Between the two halves of a gearbox, a fixed axle must carry a pair of gears that turns at 865 rpm on an oil-filled bronze bush, 8 mm in bore and 20 mm long. The upper half has an 8 mm blind hole 5.5 mm deep, and the lower half, whose face is 26 mm below, has one 7.5 mm deep on the same axis; the gears load the axle sideways with up to 190 N when the drive jams. The axle is fitted to the upper half first, the gears are pushed on from below, and the lower half then closes over its end, 6,000 times a year.

Assembly decides the fits. Only the top 5 mm is 8.03 mm in diameter, a press fit that holds the axle in the upper half while the gears go on. The rest is 7.96 mm, so the bush runs with 0.04 mm of clearance and the lower half slides over the end without force. Both ends taper to lead in.

At 38 mm long, it leaves 0.5 mm free at the bottom of each hole, so it can't hold the joint open. It enters the lower half by 7 mm.

Strength isn't critical. Even with all 190 N at mid-span, bending gives 190 x 26 / 4 / 49.5 mm³ = 25 MPa.

Wear matters more, as the bush rubs on the same two sides of the axle all its life, one for each direction of travel. Bearing steel 100Cr6 is turned, hardened through and ground, which gives a hard, smooth surface and holds the two diameters apart by their 0.07 mm.

CAD program (build123d, mm):

```python
"""Cluster axle."""

from build123d import *

AXLE_D = 8
AXLE_L = 38
AXLE_FIT, AXLE_RUN, AXLE_GRIP = AXLE_D + 0.03, AXLE_D - 0.04, 5  # tight in the upper half; slides into the lower half, and the bush (8 H7 once pressed) runs on it
AXLE = [(7.5, -AXLE_L), (AXLE_RUN, 0.8 - AXLE_L), (AXLE_RUN, -AXLE_GRIP), (AXLE_FIT, -AXLE_GRIP), (AXLE_FIT, -0.5), (7.6, 0)]


def half_section(outside, inside=()):
    """The face that revolves into a turned piece; both outlines run upward."""
    foot = [] if inside and inside[0][1] == outside[0][1] else [(0, outside[0][1])]
    head = [] if inside and inside[-1][1] == outside[-1][1] else [(0, outside[-1][1])]
    return ring_section([*foot, *outside, *head, *inside[::-1]])


def ring_section(points):
    with BuildSketch(Plane.XZ) as sketch:
        Polygon(*[(d / 2, z) for d, z in points], align=None)
    return sketch.sketch


outside = AXLE
inside = ()

with BuildPart() as piece:
    revolve(half_section(outside, inside), Axis.Z)

result = piece.part
```
